This part sits at the top of a crane-hung slab lifter and passes the whole weight from the lifting eye to the mast.

The eye is a U of 22 mm round bar with its legs pointing down, 72 mm between their centres, one in front of your part and one behind it. To the left and right stand two threaded end plates, 10 mm thick, 58 mm wide and 88 mm high. They fill the rest of the 120 mm gap between the mast's side plates. Each takes two M10 screws from outside, 21 mm above and below your part's centre, whose ends come 5 mm through the end plate toward you.

Load: 500 kg of stone and up to 150 kg of lifter, 6.4 kN straight up through the eye, tested at twice that. Outdoor use. Yearly need: 500.

The neighbours give two sizes. Legs 72 mm apart and 22 mm thick leave 50 mm between them, and the end plates leave 100 mm of length. Height and wall are mine.

I saw the block from 50 x 80 x 6 mm rectangular tube in S235. A solid block would do the same job with more weight, and would need pockets for the screw ends. The tube is 68 mm high inside, so the M10 ends at 21 mm from the centre stand free.

The 80 mm height gives the eye's legs a long seam on the front and rear walls. It also leaves the end plates standing 4 mm proud all round, which is the seat for a 4 mm fillet weld. As a beam over 100 mm, the block sees 6.4 kN x 100 / 4 = 160 N m, about 6 MPa. It needs two square saw cuts and no machining.

The part in build123d (millimetres):

```python
"""Eye block."""

from build123d import *

HEAVY = 10
MAST_GAP = 120
EYE_BLOCK = (50, 80)
EYE_BLOCK_WALL = 6
EYE_BLOCK_R = 10
EYE_BLOCK_LENGTH = MAST_GAP - 2 * HEAVY


def box_section(plane, w, h, wall, r):
    """A cold-formed hollow section to EN 10219."""
    with BuildSketch(plane, mode=Mode.PRIVATE) as section:
        RectangleRounded(w, h, r)
        RectangleRounded(w - 2 * wall, h - 2 * wall, r - wall, mode=Mode.SUBTRACT)
    return section.sketch


with BuildPart() as block:
    extrude(box_section(Plane.YZ, *EYE_BLOCK, EYE_BLOCK_WALL, EYE_BLOCK_R), EYE_BLOCK_LENGTH / 2, both=True)

result = block.part
```
